Rear half of a tall shoulder shell, fixed to a toy robot's torso, in which the arm turns. 200,000 a year.

Datum: the arm's axis at the shell's outer face, on the seam; x runs inward along the axis, z up, square to it.
- Arm: 19 mm journal; 22.4 mm flange at x 2.2 to 3.9; 32 mm notched ring at x 9 to 14, with a 20 mm hub to x 17. The ring's lug, 4 mm wide, stands at 13.9 mm radius and x 4.7 to 9. It must stop the arm at 5° behind hanging, where the lug's upper end is centred 20° below level.
- Detent: 7 mm, at x 11.5, z 15.3 to 29.1, with a 9.6 mm collar on its top 1.2 mm. Its 10 N spring needs a seat at z 33. It goes in before the arm.
- Torso: 2.85 mm wall at x 44.9, z −7.4, tilted 12.5°, with an opening 13.9 mm wide and 12.1 mm deep. An aerial lead passes.
- Front half: bosses for 2.6 mm screws at (6, 52), (24, −23), (26, 64), 5.5 mm across. The first ends 1 mm short of the seam, the others 1 mm past it. A 0.8 mm tongue stands along the seam.

Worst loads, at the wrist: 30 N sideways, on a lever of 113 mm from the arm's axis; and a pull of 67 N downward, 75 mm out from the torso's wall.

The sideways load is 3.4 N m on the arm. I carry it on two bearings, one in the outer face and one in a rib at the ring's hub, 14 mm apart, so about 240 N on each. The bores are 19.3 and 20.3 mm, and the flange is trapped behind the outer one.

One ABS moulding with a 1.4 mm skin holds everything, since it all draws along one pull. The inner bearing, the detent's two guides and its spring's seat form a single comb of 1.1 mm ribs, tied by a spine, so that none stands alone. Their draft brings them to 1.8 mm at the skin, more than the skin itself, so sinks will show on the back; its steel should be textured to mask them.

The upper guide and the seat, which is 1.3 mm thick, reach 3.5 mm past the seam. They hold the sprung detent by its collar while the arm is laid in. A gusseted stop meets the ring's lug.

Toward the torso is half of a T-shaped tenon, with 2.6 mm walls and a 3.5 mm flange. The flange is closed but for a 6 mm hole for the lead, so it can't curl under load. The downward pull puts 5 N m on the whole tenon, 13.6 by 24 mm at its neck: about 9 MPa, where ABS yields near 40. Three wells sink the screw heads at the back.

CAD program (CadQuery, mm):

```python
"""Left shoulder back. The origin is the middle of the shell's rim, x runs outward and the back is at +y; the brief's datum, whose x runs inward, lies at x 28, z -22."""

import math
import cadquery as cq

SHELL_AT, SHELL_TILT = (67.5, 0, 286), 12.5  # middle of the shoulder shell's rim, and its outward lean
HUB_X, HUB_Z = 28, -22  # the arm's axis in the shoulder shell: face and drop
ELBOW_BEND = 45
SKIN_WALL, SKIN_DRAFT, FAR = 1.4, 1.5, 70
SIDE, FRONT, TOP = "YZX", "XZY", "XYZ"  # two axes of a sketch, then the axis it is drawn out along
PLAY = 0.2  # of moulded fits, free
LAP_H, LAP_STEP = 0.8, 1.5  # height of the step in the seams, and the pitch of the points that it is drawn through
PIN_DRAFT, SHUT_OFF = 0.55, 3  # lean of pins and ribs, and of the windows' edges where steel shuts on steel
CORNER_R, RIB_R = 0.7, 0.5  # inside, where walls meet, and at the roots of ribs
BOSS_D, WELL_D, WELL_FLOOR, SPIGOT, SCREW_HOLE = 5.5, 5.6, 1.6, 1, 2.8  # for 2.6 mm tapping screws
SHOULDER_TENON = (6.8, 12)
FLANK_WALL, KEY_WALL, KEY_FLANGE, KEY_HOLE = 3, 2.6, 3.5, 6  # room for the torso's 2.85 mm wall round the shoulders' tenons; their own wall, flange and hole for the leads
FLANK_X = 44.5
SHOULDER_Z = 261
SHELL_INNER = [(-24.5, 1, 7, 3, 3), (-22.5, -7, 13, 11, 11), (-18.4, -15, 19, 17, 17), (-17.5, -23, 26, 21, 21), (-13, -29, 33, 26, 26), (-7, -46, 47.5, 36, 36), (-5.5, -51, 51.5, 39, 39), (3, -52, 52, 39.5, 39.5)]
SHELL = [(-6, -53.5, 53.5, 40.5, 40.5), (-1, -54.5, 54.5, 41, 41), (8, -52.5, 51, 39.5, 39.5), (16, -49, 45.5, 36.5, 36.5), (25, -42, 38.5, 32, 32), (34, -32, 30.5, 26, 26), (40, -22, 22, 19, 19)]
SHELL_FACET = [(-3.5, -70), (14.4, -70), (41.4, 70), (-3.5, 70)]
HUB_D, HUB_FACE, HUB_RING = 54, 48, (58, 0.8)  # the ring that stands on the facet: diameter, height
SHELL_SCREWS = [(22, 30, -2), (4, -45, 0), (2, 42, 0)]
RIB_T = 1.1  # of the ribs round the click ring and the detent
RIM_RIB = [(2.2, -43.9), (-9, -46.4), (-9, -47.6), (2.2, -45.1)]  # ties the rim to the lowest screw's boss
JOURNAL_D = 19
FLANGE_D = 22.4
RING_X = -9
RING_W = 5
RING_HUB = 20
ARM_RANGE = (-5, 125)  # of the forearm, from hanging
LUG_R = 13.9
LUG_D = 4
LUG_ARC = 20
DETENT_D = 7
DETENT_SEAT = 33
DETENT_GUIDES = (19.5, 26.5)


def point(axes, a, b, c):
    """The point that has a, b and c on the three axes named."""
    return cq.Vector(*(v for _, v in sorted(zip(axes, (a, b, c)))))


def section(row, past):
    """Half an elliptic cross-section. Row: place along, two ends across, depth on the minus and the plus side."""
    x, y0, y1 = row[:3]
    high, y, half = row[4] + past, (y0 + y1) / 2, (y1 - y0) / 2
    lean = min(math.tan(math.radians(SKIN_DRAFT)) * high, 0.6 * half)
    turns = [k * math.pi / 400 for k in range(401)]
    fine = [cq.Vector(x, high * math.sin(t) - past, y + (half - lean * math.sin(t)) * math.cos(t)) for t in turns]
    run = [0]
    for a, b in zip(fine, fine[1:]):
        run.append(run[-1] + (b - a).Length)
    points = [fine[0]]
    for k in range(1, 12):
        s = run[-1] * k / 12
        i = max(j for j in range(400) if run[j] <= s)
        points.append(fine[i] + (fine[i + 1] - fine[i]) * ((s - run[i]) / (run[i + 1] - run[i])))
    points.append(fine[-1])
    ways = [cq.Vector(0, way * high, -lean).normalized() * (run[-1] / 12) for way in (1, -1)]
    curve = cq.Edge.makeSpline(points, tangents=ways, parameters=[float(k) for k in range(13)], scale=False)
    return cq.Wire.assembleEdges([curve, cq.Edge.makeLine(fine[-1], fine[0])])


def even(rows, count, ruled=False):
    """Rows at even steps, on curves that pass through the given ones and never overshoot them."""
    steps = [math.hypot(b[0] - a[0], max(abs(v - u) for u, v in zip(a[1:], b[1:]))) for a, b in zip(rows, rows[1:])]
    rates = [[(v - u) / h for u, v in zip(a, b)] for a, b, h in zip(rows, rows[1:], steps)]
    slopes = [rates[0], *([2 * p * q / (p + q) if p * q > 0 else 0 for p, q in zip(a, b)] for a, b in zip(rates, rates[1:])), rates[-1]]
    out = []
    for i in range(count):
        s, k = i * sum(steps) / (count - 1), 0
        while k < len(steps) - 1 and s > steps[k]:
            s, k = s - steps[k], k + 1
        t, h = s / steps[k], steps[k]
        ends = zip(rows[k], rows[k + 1], rates[k] if ruled else slopes[k], rates[k] if ruled else slopes[k + 1])
        out.append([(1 + 2 * t) * (1 - t) ** 2 * a + t * (1 - t) ** 2 * h * p + t * t * (3 - 2 * t) * b + t * t * (t - 1) * h * q for a, b, p, q in ends])
    return out


def inset(rows, fine, wall):
    """The rows moved in by wall, square to the surface."""
    out, outward = [], (-1, 1, 1, 1)
    for k, row in enumerate(rows):
        a, b = rows[max(k - 1, 0)], rows[min(k + 1, len(rows) - 1)]
        grow = sum(s * (v - u) for s, u, v in zip(outward, a[1:], b[1:])) / 4
        x = row[0] + wall * grow / math.hypot(grow, b[0] - a[0])
        near = [(f, math.sqrt(wall**2 - (f[0] - x) ** 2)) for f in fine if abs(f[0] - x) < wall]
        new = [x, *(s * min(s * f[i + 1] - d for f, d in near) for i, s in enumerate(outward))]
        if new[2] - new[1] > 1 and min(new[3:]) > 0.5 and (not out or x > out[-1][0] + 0.03):
            out.append(new)
    return out


def body(skin, ruled=False, wall=0.0, past=1.0):
    """Half of a sculpted body, lofted through its rows; it reaches past the seam. With wall: the room inside it."""
    rows = skin if ruled else even(skin, 18)
    if wall:
        rows = inset(rows, even(skin, 900, ruled), wall)
    return cq.Workplane(obj=cq.Solid.makeLoft([section(r, past) for r in rows], ruled))


def outline(points, level, grow=0.0):
    """The edges of a closed outline in x and z at that level of y, grown all round (a third number: that corner's radius)."""
    flat = [cq.Vector(p[0], p[1], 0) for p in points]
    way = math.copysign(1, sum(a.cross(b).z for a, b in zip(flat, flat[1:] + flat[:1])))
    runs = [(b - a).normalized() for a, b in zip(flat, flat[1:] + flat[:1])]
    corners, at = [], lambda v: cq.Vector(v.x, level, v.y)
    for k, p in enumerate(flat):
        a, b = runs[k - 1], runs[k]
        p = p + cq.Vector(a.y + b.y, -a.x - b.x, 0) * (way * grow / (1 + a.dot(b)))
        if len(points[k]) > 2:
            turn = math.acos(a.dot(b))
            radius = max(points[k][2] + grow * way * math.copysign(1, a.cross(b).z), 0.2)
            back = radius * math.tan(turn / 2)
            corners.append([at(p - a * back), at(p + (b - a).normalized() * (radius * (1 / math.cos(turn / 2) - 1))), at(p + b * back)])
        else:
            corners.append([at(p)])
    edges = []
    for c, d in zip(corners, corners[1:] + corners[:1]):
        if len(c) > 1:
            edges.append(cq.Edge.makeThreePointArc(*c))
        edges.append(cq.Edge.makeLine(c[-1], d[0]))
    return edges


def side_face(a, b):
    """The face between two edges that lie one over the other."""
    if a.geomType() == "LINE":
        return cq.Face.makeFromWires(cq.Wire.makePolygon([a.startPoint(), a.endPoint(), b.endPoint(), b.startPoint()], close=True))
    return cq.Face.makeRuledSurface(a, b)


def between(first, second):
    """The solid between two outlines of as many edges."""
    bottom, top = (cq.Face.makeFromWires(cq.Wire.assembleEdges(edges)) for edges in (first, second))
    return cq.Solid.makeSolid(cq.Shell.makeShell([bottom, *map(side_face, first, second), top])).fix()


def prism(points, start, end, draft=1.0, grow=0.0):
    """An outline in x and z extruded along y from start to end; it narrows by draft on the way."""
    less = abs(end - start) * math.tan(math.radians(draft))
    return between(outline(points, start, grow), outline(points, end, grow - less))


def rod(at, axes, start, end, d, draft=0.0):
    """A round pin along the third axis, d across at start."""
    base, way, length = point(axes, *at, start), point(axes, 0, 0, end - start), abs(end - start)
    if draft:
        return cq.Solid.makeCone(d / 2, d / 2 - length * math.tan(math.radians(draft)), length, base, way)
    return cq.Solid.makeCylinder(d / 2, length, base, way)


def turned(profile, at, axes):
    """A body of revolution about the third axis; profile: (radius, level)."""
    wire = cq.Wire.makePolygon([point(axes, at[0] + r, at[1], z) for r, z in profile], close=True)
    axis = point(axes, *at, 0), point(axes, *at, 1)
    return cq.Solid.revolve(cq.Face.makeFromWires(wire), 360, *axis).rotate(*axis, 31)


def box(a0, a1, b0, b1):
    return [(a0, b0), (a1, b0), (a1, b1), (a0, b1)]


def both(points):
    """An outline from its right half."""
    return [*points, *((-p[0], *p[1:]) for p in reversed(points) if p[0])]


def polar(r, angle):
    return r * math.cos(math.radians(angle)), r * math.sin(math.radians(angle))


def setback(depth, angle=SHUT_OFF):
    """How far a face that leans by that angle falls back over that depth."""
    return depth * math.tan(math.radians(angle))


def below_seam(reach=450, depth=FAR):
    return cq.Workplane("XY").box(2 * reach, depth, 2 * reach).translate((0, -depth / 2, 0))


def tenon(half, depth, back, through, wall, flange, hole):
    """A hollow T that two half shells close round. It points down from z = 0: its body and its bore.
    Its neck narrows from the seam as the notch does. With a hole for the leads, the flange closes the bore, and so can't curl."""
    gap, draft = through + PLAY, setback(depth, 0.6)
    tee = lambda neck: both([(neck, back), (neck, -gap, RIB_R), (half + 2.5, -gap), (half + 2.5, -gap - flange)])
    bore = prism(box(wall - half, half - wall, -gap - flange - 1.2, back + 3), 0, depth - wall, SHUT_OFF)
    bore = bore.intersect(prism(box(-half, half, -gap, back + 4), 0, depth, 0.6))
    bore = bore.fuse(rod((0, 0), TOP, 1 - gap, -gap - flange - 1, hole)).clean()
    return between(outline(tee(half), 0), outline(tee(half + draft - setback(depth)), depth, -draft)), bore


def screw_seats(spots):
    """For screws at (a, b, level) with their heads on this side: the wells, their blind holes, and the wells' bores."""
    solid, blind, bores = [], [], []
    for *at, level in spots:
        floor = level + SPIGOT + WELL_FLOOR
        solid.append(rod(at, FRONT, level, FAR, WELL_D + 2.8, -PIN_DRAFT))
        blind.append(turned([(0, level - 1), (BOSS_D / 2 + 0.5, level - 1), (BOSS_D / 2 + 0.1, level + SPIGOT), (SCREW_HOLE / 2, level + SPIGOT), (SCREW_HOLE / 2, floor), (0, floor)], at, FRONT))
        bores.append(rod(at, FRONT, floor, FAR, WELL_D, -PIN_DRAFT))
    return solid, blind, bores


def lapped(outer, hollow, room, wall=SKIN_WALL):
    """Steps the seam wherever the wall runs unbroken: a tongue on the minus half lies in a rebate of the plus half."""
    up, strips = cq.Vector(0, 1, 0), []
    level = cq.Face.makePlane(900, 900, up * 0.1, up)
    inside = max(room.val().intersect(level).clean().Faces(), key=lambda f: f.Area())
    whole, cored = (solid.val().intersect(level) for solid in (outer, hollow))
    holds = lambda area, p: area.distance(cq.Vertex.makeVertex(*p.toTuple())) < 1e-6
    in_wall = lambda p: holds(whole, p) and not holds(cored, p)
    for edge in inside.outerWire().Edges():
        if edge.Length() <= 7 * LAP_STEP:
            continue
        steps = int(edge.Length() / LAP_STEP)
        way = -1 if holds(inside, edge.positionAt(0.5) + edge.tangentAt(0.5).cross(up) * 0.1) else 1
        runs = [[]]
        for k in range(1, steps):
            p, out = edge.positionAt(k / steps), edge.tangentAt(k / steps).cross(up) * way
            if all(in_wall(p + out * (wall * part)) for part in (0.1, 0.85)):
                runs[-1].append((p - up * p.dot(up), out))
            else:
                runs.append([])
        for run in runs:
            run = run[1:-1]
            if len(run) > 3:
                wires = []
                for z, far in ((0, wall / 2 + 0.05), (LAP_H + 0.1, wall / 2 - 0.05)):
                    a = [p + out * -0.4 + up * z for p, out in run]
                    b = [p + out * far + up * z for p, out in reversed(run)]
                    wires.append(cq.Wire.assembleEdges([cq.Edge.makeSpline(a), cq.Edge.makeLine(a[-1], b[0]), cq.Edge.makeSpline(b), cq.Edge.makeLine(b[-1], a[0])]))
                strips.append(cq.Solid.makeLoft(wires, True))
    for strip in strips:
        hollow = hollow.union(strip)
    return hollow


RING_MID = HUB_X + RING_X - RING_W / 2


def make_left_shoulder_back():
    hub = (0, HUB_Z)
    shell_place = cq.Location(cq.Vector(*SHELL_AT), cq.Vector(0, 1, 0), SHELL_TILT)
    at_torso = shell_place.inverse * cq.Location(cq.Vector(FLANK_X + 0.1, 0, SHOULDER_Z), cq.Vector(0, 1, 0), 90)
    beyond_facet = [(x + out, z) for out, ends in ((-HUB_RING[1], SHELL_FACET[1:3]), (10, SHELL_FACET[2:0:-1])) for x, z in ends]
    key = [s.moved(at_torso) for s in tenon(*SHOULDER_TENON, 9, FLANK_WALL, KEY_WALL, KEY_FLANGE, KEY_HOLE)]
    outer = (
        body(SHELL)
        .intersect(prism(SHELL_FACET, 0, FAR, 0.6))
        .cut(prism(beyond_facet, 0, FAR, -0.6).cut(rod(hub, SIDE, 0, 50, HUB_RING[0])))
        .union(body(SHELL_INNER, True, past=1.3))
        .union(turned([(0, 8), (HUB_D / 2 - 1, 8), (HUB_D / 2, HUB_X - 9), (HUB_D / 2 - 1, HUB_X - 2), (HUB_FACE / 2, HUB_X - 0.7), (0, HUB_X)], hub, SIDE))
        .union(key[0])
        .union(prism(box(-9.5, 8.2, 0.1, 10), 0, SHOULDER_TENON[1] + 1.7, 0.6).moved(at_torso))
    )

    room = body(SHELL, False, SKIN_WALL, 2).intersect(prism([(x - HUB_RING[1] * (x > 0), z) for x, z in SHELL_FACET], 0, FAR, 0.6, grow=-SKIN_WALL))
    # A radius along the long edges of the skin, clear of the seam: the inside corners of the shell round it.
    skin = room.faces("%BSPLINE").sort(lambda f: f.Area())[-1]
    room = skin.edges().filter(lambda e: e.Length() > 20 and e.positionAt(0.5).y > 1).fillet(CORNER_R)
    rims = body(SHELL_INNER, True, SKIN_WALL, 2.3).edges("%BSPLINE").filter(lambda e: abs(e.startPoint().x - e.endPoint().x) < 0.001)
    dish = rims.sort(lambda e: e.Center().x)[-2].fillet(2 * CORNER_R)  # round the dish's rim
    room = room.union(dish).union(
        turned([(0, 9), (HUB_D / 2 - 3, 9), (HUB_D / 2 - 1.7, HUB_X - 9), (HUB_D / 2 - 2.6, HUB_X - 3), (HUB_FACE / 2 - 0.6, HUB_X - 2.3), (0, HUB_X - 1.6)], hub, SIDE)
    )

    bosses, pilots, holes = screw_seats(SHELL_SCREWS)
    wall_x = HUB_X + RING_X - RING_W - PLAY - 0.3
    stop_x, stop_z = HUB_X + RING_X + 0.6, polar(LUG_R, ELBOW_BEND - ARM_RANGE[0] - 90 + LUG_ARC)[1] + LUG_D / 2 + 0.04
    # One comb of ribs: the ring's bearing wall, the spine, the detent's two guides, its spring's seat, and the rib that backs the seat.
    spine, back, seat = wall_x - 2.9, RING_MID - 1, DETENT_SEAT + 1.3
    guides = [p for z in DETENT_GUIDES for p in ((spine, z), (RING_MID + 5.6, z), (RING_MID + 5.6, z + RIB_T), (spine, z + RIB_T))]
    comb = [(wall_x - RIB_T, -32), (wall_x, -32), (wall_x, 13), (spine, 13), *guides, (spine, DETENT_SEAT), (HUB_X + 4, DETENT_SEAT), (HUB_X + 4, seat),
            (back, seat), (back, FAR), (back - RIB_T, FAR), (back - RIB_T, seat), (spine - RIB_T, seat), (spine - RIB_T, 13 - RIB_T), (wall_x - RIB_T, 13 - RIB_T)]
    room_edges = room.edges().vals()
    hollow = room.cut(prism([(x, HUB_Z + z) for x, z in comb], -5, 45, -PIN_DRAFT, grow=-setback(5, PIN_DRAFT)))
    hollow = hollow.edges().filter(lambda e: e.positionAt(0.5).y > 3 and not any(e.isSame(old) for old in room_edges)).fillet(RIB_R)
    hollow = hollow.union(below_seam()).union(key[1])
    # The upper guide and the seat reach past the seam in the back half, so that it keeps the sprung detent by its collar before the arm is in.
    for z0, z1 in ((DETENT_GUIDES[1], DETENT_GUIDES[1] + RIB_T), (DETENT_SEAT, seat)):
        fork = box(RING_MID - 5.6, RING_MID + 5.6, HUB_Z + z0, HUB_Z + z1)
        hollow = hollow.cut(prism(fork, 0, -DETENT_D / 2, PIN_DRAFT))
    stop = [(x, HUB_Z + stop_z + z) for x, z in ((stop_x, 0), (HUB_X, 0), (HUB_X, 2.4), (stop_x + 2, 2.4), (stop_x + 2, 12), (stop_x, 12))]
    hollow = (
        hollow
        .union(prism(box(RING_MID - DETENT_D / 2 - 0.15, RING_MID + DETENT_D / 2 + 0.15, HUB_Z + DETENT_GUIDES[1] - 1, HUB_Z + DETENT_GUIDES[1] + 2), 0, -5, -1))
        .cut(prism(stop, FLANGE_D / 2 + 0.3, 45, -PIN_DRAFT))  # the arm's stop, with its gusset
        .union(rod(hub, SIDE, HUB_X - 2.5, HUB_X + 1, JOURNAL_D + 0.3).intersect(prism(box(0, HUB_X + 0.8, -FAR, 0), 0, HUB_D, SHUT_OFF)))
        .union(rod(hub, SIDE, wall_x - 2, wall_x + 1, RING_HUB + 0.3))
        .union(rod((RING_MID, 0), TOP, HUB_Z + 18, HUB_Z + 31, DETENT_D + 0.3))
    )
    for rib in (*bosses, prism(RIM_RIB, 0, 30, -PIN_DRAFT)):
        hollow = hollow.cut(rib)
    for pilot in pilots:
        hollow = hollow.union(pilot)
    hollow = lapped(outer, hollow, room)

    shell = outer.union(below_seam(400, 45)).cut(hollow)
    for hole in holes:
        shell = shell.cut(hole)
    return shell


result = make_left_shoulder_back()
```
